- A shelf on top of a camera drone, for a video transmitter of up to 100 g that the dealer tapes or straps on. It needs at least 50 x 80 mm.
- It rests on four round posts, 4.5 mm across and tapped M2.5, at x = ±26.5 and y = ±45 mm from the hub's axis.
- Four taller posts of the same diameter pass it at x = ±29.5, y = ±60.
- A satellite receiver sits above it and must not be screened from below by metal near its compass.
- A hard landing loads it with ten times the transmitter's weight, about 10 N.
- Outdoors, dry, 0 to 35 °C.
- 300 a year.

The load is small: 10 N in the middle of a 90 mm span gives 225 N mm, and 62 mm of 1.5 mm sheet turns that into 10 MPa. Phenolic laminate bears it easily and disturbs neither compass nor radio. It is routed and drilled in one set-up, with no tooling.

At 62 x 100 mm the deck gives each post hole at least 3.1 mm of edge and ends 7.75 mm short of the taller posts' near sides. The middle 36 mm stays solid as a base for tape.

Toward each end a 44 x 26 mm field is opened into four windows, with 5 mm diagonal bars between them. They save mass, and a strap can pass through them. The window corners have a radius of 1.7 mm, which a 3 mm cutter can follow. Plain 2.7 mm holes take the M2.5 screws.

The model, in build123d:

```python
"""Middle deck."""

import math
from build123d import *

PLATE_T = 1.5
M25_CLOSE = 2.7
MID_DECK = (62, 100)
MID_POSTS = (53, 90)
DECK_CORNER, TRUSS_BAR, TRUSS_CORNER = 4.5, 5, 1.7
MID_TRUSS = (44, 26, 31)


def corners(size):
    return [(sx * size[0] / 2, sy * size[1] / 2) for sx, sy in ((1, 1), (-1, 1), (-1, -1), (1, -1))]


def deck_sketch(size, posts, truss):
    """A deck with a cross of four lightening windows at each end."""
    width, length, middle = truss
    with BuildSketch() as windows:
        Rectangle(width, length)
        for side in (1, -1):
            Rectangle(2 * width, TRUSS_BAR, rotation=side * math.degrees(math.atan2(length, width)), mode=Mode.SUBTRACT)
        fillet(windows.vertices(), TRUSS_CORNER)
    with BuildSketch() as sketch:
        RectangleRounded(*size, DECK_CORNER)
        with Locations((0, middle), (0, -middle)):
            add(windows.sketch, mode=Mode.SUBTRACT)
        with Locations(*corners(posts)):
            Circle(M25_CLOSE / 2, mode=Mode.SUBTRACT)
    return sketch.sketch


with BuildPart() as part:
    extrude(deck_sketch(MID_DECK, MID_POSTS, MID_TRUSS), amount=PLATE_T)

result = part.part
```
